The lid of a floor robot opens 90 degrees upward about a level M8 pivot at its rear. This arm joins its right half to the pivot. Positions are ahead of and above the pivot.

- Edge of the fixed hood: passes over the pivot at a radius of 36 mm. The arm must swing clear round it.
- Rear lid bosses: 81 ahead, 25 up; two M4 screws, 26 mm apart.
- Front boss: 404 ahead, 44 up; one M4. The plastic lid's length varies by 1.5 mm either way.
- Boss faces lean back 9 degrees; the screws lie 52 mm from the robot's middle.
- Friction washer: its face is 37 mm from the middle, the arm lies inboard.
- Stop: an 8.5 mm screw head, 18 ahead and 19 up.
- Touch screen: 48 up, from 140 to 290 ahead.

Opening loads the arm with 2.5 N m. Damp air; 2,000 a year.

The hood's edge settles the shape. A straight arm would hit it, so the arm starts downward from the pivot and curves round in a gooseneck of 41 mm inner radius, which clears the edge by 5 mm. Its straight root meets the stop at 90 degrees.

I use 3 mm stainless 304, laser cut and bent, since friction would wear paint off at the pivot. The neck is 18 mm wide: 2.5 N m on 162 mm³ gives 15 MPa.

Two flanges are bent outward from the upright web to meet the bosses. The rear one has round holes and locates the lid. The front one has a slot with 3 mm of travel, so the lid's length can vary without bowing it. Between them the web runs low, well under the screen.

The model, in OpenSCAD:

```openscad
// Right hinge arm, drawn in its place in the robot: x runs to the rear, y to the right from the robot's middle, z up from the floor. The pivot lies at x = 273, z = 1061.

$fn = 96;
eps = 0.01;

SIDES = [-1, 1];
HOOD_TILT = 9;  // hood and lid leave their moulds leaning back by this much

HINGE_AT = [273, 0, 1061];
HINGE_Y = 34;
LID_BOSS_AT = [192, 0, 1086];
LID_BOSS_PITCH = 26;
LID_BOSS_Y = 52;
LID_NOSE_AT = [-131, 0, 1105];
LID_SLOT = 3;  // the front screws lie in slots, for the lid's shrinkage
HINGE_T = 3;
HINGE_HUB = 12;

NECK_ARC = [41, 59];
ARM_HALF = 9;
ARM_ROOT = 255;

t = HINGE_T;
pivot = [HINGE_AT.x, HINGE_AT.z];
inner = NECK_ARC[0];
outer = NECK_ARC[1];

// A point about the pivot, in the web's x and z.
function ring(r, a) = pivot + r * [cos(a), sin(a)];

// A point of a tilted seat, u along it and w square to it, in the web's x and z.
function spot(at, u, w) = [
    at.x + u * cos(HOOD_TILT) + w * sin(HOOD_TILT),
    at.z - u * sin(HOOD_TILT) + w * cos(HOOD_TILT)
];

module seat(at) {
    translate(at) rotate([0, HOOD_TILT, 0]) children();
}

module slot(length, d) {
    hull()
        for (i = SIDES)
            translate([i * length / 2, 0]) circle(d = d);
}

// The section of a bent sheet; the inner radius is its thickness.
module folded() {
    bend = [HINGE_Y + 2 * t, -2 * t];
    polygon(concat(
        [[HINGE_Y, -24]],
        [for (k = [0:24]) let (a = 180 - k * 90 / 24) bend + 2 * t * [cos(a), sin(a)]],
        [[LID_BOSS_Y + 8, 0], [LID_BOSS_Y + 8, -t]],
        [for (k = [0:24]) let (a = 90 + k * 90 / 24) bend + t * [cos(a), sin(a)]],
        [[HINGE_Y + t, -24]]
    ));
}

module bracket(half) {
    rotate([90, 0, 90])
        linear_extrude(2 * half, center = true) folded();
}

module web() {
    difference() {
        union() {
            // neck
            intersection() {
                translate(pivot) difference() {
                    circle(outer, $fn = 192);
                    circle(inner, $fn = 192);
                }
                polygon([pivot, ring(120, 163), ring(120, 210), ring(120, ARM_ROOT)]);
            }

            // arm from the neck to the pivot
            translate(pivot) rotate(ARM_ROOT)
                translate([(inner + outer) / 4, 0])
                    slot((inner + outer) / 2, 2 * ARM_HALF);

            // from the neck to the lid's seat
            polygon([
                spot(LID_BOSS_AT, -22 + eps, -24 + eps), ring(outer - 2, 205),
                ring(inner + 2, 163), spot(LID_BOSS_AT, 22 - eps, -9)
            ]);

            // strip to the nose, its rear end reaching into the neck's root
            polygon([
                spot(LID_BOSS_AT, -22 + eps, -24 + eps), spot(LID_BOSS_AT, 0, -20),
                spot(LID_BOSS_AT, -22 + eps, -9),
                spot(LID_NOSE_AT, 10 - eps, -12), spot(LID_NOSE_AT, 10 - eps, -24 + eps)
            ]);

            translate(pivot) circle(HINGE_HUB);
        }
        translate(pivot) circle(4.1);
    }
}

difference() {
    union() {
        seat(LID_BOSS_AT) bracket(22);
        seat(LID_NOSE_AT) bracket(10);
        translate([0, HINGE_Y + t, 0]) rotate([90, 0, 0])
            linear_extrude(t) web();
    }

    // lid screws
    seat(LID_BOSS_AT)
        for (i = SIDES)
            translate([i * LID_BOSS_PITCH / 2, LID_BOSS_Y, 0])
                cylinder(d = 4.5, h = 10, center = true);
    seat(LID_NOSE_AT)
        translate([0, LID_BOSS_Y, 0])
            linear_extrude(10, center = true) slot(LID_SLOT, 4.5);
}
```
